Subject: nozzle for a 50 mL burette, 2,000 a year.

The nozzle ends the discharge tube and forms the drops. The tube is 6 mm outside and 4 mm inside, with 9.5 mm of straight length at its end. That end is 230 mm above the bench and points 77° below the horizontal. The nozzle is pushed in and stays there by its grip alone. Conical flasks up to 180 mm high stand underneath, and they must slide in and out freely.

A user may empty the burette at 3.6 mL/s, yet must also be able to let out a single drop of 0.05 mL. Pressure in the tube is 0.5 bar at most.

Hydrochloric acid, sodium hydroxide, iodine, silver nitrate, permanganate, bleach and ethanol all pass through, and the nozzle is steamed at 121 °C. Bubbles should be visible right down to the outlet.

Fast emptying wants a wide outlet, and single drops want a narrow one. I settle on 1.5 mm. At 3.6 mL/s the liquid leaves at 3,640/1.77, about 2.1 m/s, which takes only some 0.02 bar. Surface tension round that edge holds at most π x 1.5 x 0.072 = 0.34 mN, or 0.035 mL of water. A drop that spreads over the end face can be larger, so drop size is to be tested.

The nozzle is injection moulded in FEP, which is clear, bears the reagents and steam, and melts well enough to be moulded. The bore widens by 1° a side towards the tube, so the core pin draws out. The outside narrows from a 6 mm collar to 3.5 mm, leaving 1 mm of wall at the outlet.

The barb is 8 mm long, within the tube's straight end, and its 4.4 mm crest stretches the bore by 10%. The collar stops it flush with the tube's outside. Beyond that the nozzle is 16 mm long, which leaves 34 mm above the tallest flask.

The part in CadQuery (millimetres):

```python
"""Nozzle. z = 0 is the tube's end, where the collar stops; z runs out towards the outlet, so down in use."""

from math import radians, tan
import cadquery as cq

DRAFT = 1
FINE_DRAFT = 0.5  # only the default of post(); the bore here takes DRAFT
BARB_L, BARB_CONE, BARB_H = 8, 3, 0.2
TUBE_D = 6
TUBE_BORE = 4
TIP_L, TIP_BORE = 16, 1.5


def rod(points):
    """The half section of a solid piece with this outside."""
    return cq.Workplane("XZ").polyline([(0, points[0][1]), *points, (0, points[-1][1])]).close()


def post(at, way, d, length, draft=FINE_DRAFT):
    """A boss or hole that widens from its tip at the given place."""
    return cq.Solid.makeCone(
        d / 2, d / 2 + length * tan(radians(draft)), length, cq.Vector(*at), cq.Vector(*way)
    )


def barb(bore, shoulder=0, way=-1):
    """The spigot for a tube of this bore, from its point to its shoulder."""
    points = [(-0.1, BARB_L), (BARB_H, BARB_L - BARB_CONE), (0.05, BARB_L - BARB_CONE), (0.05, 0)]
    return [(bore / 2 + r, shoulder + way * z) for r, z in points]


tip = (
    rod([*barb(TUBE_BORE), (TUBE_D / 2, 0), (TUBE_D / 2, 1), (1.9, 6), (1.75, TIP_L)])
    .revolve(360, (0, 0, 0), (0, 1, 0))
    .cut(cq.Workplane(obj=post((0, 0, TIP_L), (0, 0, -1), TIP_BORE, TIP_L + BARB_L, DRAFT)))
)

result = tip
```
